Two screw-driven slides on a drone dock's deck push the landed drone to the middle. Each needs a bed; that makes 240 a year.

- Datum: middle of the guide rail's seat; x toward the motor, z up.
- Rail: 12 mm wide and 194 mm long, M3 screws at multiples of 25 mm pitch. Its last hole is 12 mm from the end at the motor.
- The carriage is 46 mm long and travels 70 mm each way. A 10 mm buffer stops it at each end.
- Lead screw axis at z = 27. Motor: 42 mm square, 22 mm pilot, M3 on a 31 mm square.
- The screw's far end runs in a bush, 10 mm outside. Beside it go an M8 x 1 home switch at y = -16 and an M3 buffer at y = 16.
- The deck has countersunk M4 holes on 120 x 30 mm, reached from below.
- A cover, 200 mm long, stands between the end walls. Its roof is 58 mm above the deck, and its back wall 28 mm from the axis.
- Thrust: 100 N peak. The drone takes it 174 mm above the deck, with the carriage at x = -68.

Everything on this slide hangs on one line, the screw's, which must run true to the rail. A single sheet of 4 mm 5052, folded up at both ends, carries all of it. The end walls are drilled in line after folding, so bend errors don't shift the axis.

Carriage, travel and buffers need 70 + 23 + 10 = 103 mm from the middle to each wall. The tray is 46 mm wide. The motor's wall is 52 mm high, just enough round its upper screws; the cover ends 3 mm short of it. The far wall needs only 42 mm.

Peak thrust bends the motor's wall at its root: 100 N x 29 mm / 123 mm³ = 24 MPa, well within the sheet's strength.

Rail screws and deck screws thread straight into the 4 mm floor, so no nuts are needed under the rail or on the deck.

Four screws hold the rail, the last at x = -90, because the bars squeeze the drone near the rail's far end. Peak thrust tips the carriage with 100 N x 143 mm = 14.3 N m and lifts that end. If the last screw were the one at x = -40, the whole carriage would stand beyond it, on 57 mm of loose rail. The carriage's other end presses the rail down some 37 mm from the screw at x = -90, which so takes 14.3 N m / 37 mm = 386 N; its thread in this sheet strips only near 2 kN. The floor reaches 30 mm past the deck screws there, and bends at their holes with 386 N x 30 mm / 101 mm³ = 115 MPa, below the sheet's yield of about 190 MPa.

The part in build123d (millimetres):

```python
"""Bar tray. Here z = 0 is its underside, on the deck: 4 below the brief's datum, the rail's seat."""

import math
from functools import cache
from build123d import *

CHAIN_END_SCREW = 6
TRAY_T = 4
TRAY_W = 46
TRAY_H = 52
TRAY_FAR_H = 42
SLIDE_AXIS = 31
SLIDE_END = 10
SLIDE_SIDE = 16
CARRIAGE = (46, 48, 28)
STEPPER_SCREWS = 31
STEPPER_PILOT = 22
X_TRAVEL, Y_TRAVEL, BAR_TRAVEL, SHUTTER_TRAVEL, JAW_OPEN = 320, 170, 140, 200, 52
Y_BLOCKS = (-CARRIAGE[0] / 2, CARRIAGE[0] / 2)
BAR_MOUNT = (120, 30)
X_HALF, Y_HALF, BAR_HALF, SHUTTER_HALF, JAW_HALF = (reach + CARRIAGE[0] / 2 + SLIDE_END for reach in (X_TRAVEL / 2, Y_TRAVEL / 2 + Y_BLOCKS[1], BAR_TRAVEL / 2, SHUTTER_TRAVEL / 2, JAW_OPEN))
BAR_RAIL_SCREWS = (-90, -40, 10, 85)  # the first holds the rail down where the bars squeeze the drone
CLEAR = {3: 3.4, 4: 4.5, 5: 5.5, 6: 6.6, 8: 9, 10: 11, 20: 21}
DOWN = (Align.CENTER, Align.CENTER, Align.MAX)


def tan(degrees):
    return math.tan(math.radians(degrees))


def corners(a, b):
    """The corners of a centred rectangle."""
    return [(x, y) for x in (-a / 2, a / 2) for y in (-b / 2, b / 2)]


def facing(point, normal):
    return Plane(point, z_dir=normal).location


def from_above(points, z):
    return [Pos(x, y, z) for x, y in points]


def drill(places, d, depth):
    """Holes into the face under each place."""
    with Locations(*places), Locations((0, 0, 0.5)):
        Cylinder(d / 2, depth + 0.5, align=DOWN, mode=Mode.SUBTRACT)


def setback(t, angle=90, r=None):
    """From the outer corner of a bend to its start; the inner radius is one thickness unless it is given."""
    return (t + (r or t)) * tan(abs(angle) / 2)


def flange(base, a, b, angle, t, outline, r=None):
    """A flange bent from the edge a-b of a sheet that lies on the plane base, with its metal to the left; a positive angle folds up.
    outline is the length of its flat, or its free corners as (along the edge, away from it)."""
    start, end = base.from_local_coords(a), base.from_local_coords(b)
    along, up, width = (end - start).normalized(), base.z_dir, (end - start).length
    away = along.cross(up)
    axis = Axis(start + up * (t + (r or t) if angle > 0 else -(r or t)), -along if angle > 0 else along)
    free = outline if isinstance(outline, list) else [(width, outline), (0, outline)]
    bend = Solid.revolve(Face(Wire.make_polygon([start, end, end + up * t, start + up * t])), abs(angle), axis)
    leg = Solid.extrude(Face(Wire.make_polygon([start, end, *(start + along * s + away * n for s, n in free)])), up * t)
    return [bend, leg.rotate(axis, abs(angle))]


CHAIN_END_FIXINGS = [(-CHAIN_END_SCREW, 0), (CHAIN_END_SCREW, 0)]


def on_end(x, points, way):
    """Places on an end wall of a tray, about the lead screw's axis."""
    return [facing((x, y, SLIDE_AXIS + z), (way, 0, 0)) for y, z in points]


def tray(half, rail_screws, mounts, mount_hole, rails=(0,), ledge=(), chain_ends=()):
    """Bed of a slide: the motor hangs on one end wall; the other holds the screw's bush and the home switch."""
    flat, side = half - TRAY_T, TRAY_W / 2
    with BuildPart() as bed:
        with BuildSketch():
            with Locations((0, sum(rails) / len(rails))):
                Rectangle(2 * flat, TRAY_W - rails[-1])
            if ledge:
                Polygon(*ledge, align=None)
        extrude(amount=TRAY_T)
        add(flange(Plane.XY, (flat, -side), (flat, side), 90, TRAY_T, TRAY_H - setback(TRAY_T)))
        add(flange(Plane.XY, (-flat, side), (-flat, -side), 90, TRAY_T, TRAY_FAR_H - setback(TRAY_T)))
        drill([*from_above([(x, y) for x in rail_screws for y in rails], TRAY_T), *(at * Pos(*p) for at in chain_ends for p in CHAIN_END_FIXINGS)], 3, TRAY_T)
        drill(from_above(mounts, TRAY_T), mount_hole, TRAY_T)
        drill(on_end(half + TRAY_T, [(0, 0)], 1), STEPPER_PILOT + 0.25, TRAY_T)
        drill(on_end(half + TRAY_T, corners(STEPPER_SCREWS, STEPPER_SCREWS), 1), CLEAR[3], TRAY_T)
        drill(on_end(-half - TRAY_T, [(0, 0)], -1), 9.97, TRAY_T)
        drill(on_end(-half - TRAY_T, [(-SLIDE_SIDE, 0)], -1), 8, TRAY_T)
        drill(on_end(-half - TRAY_T, [(SLIDE_SIDE, 0)], -1), 3, TRAY_T)
    return bed.part


@cache
def make_bar_tray():
    return tray(BAR_HALF, BAR_RAIL_SCREWS, corners(*BAR_MOUNT), 4)


result = make_bar_tray()
```
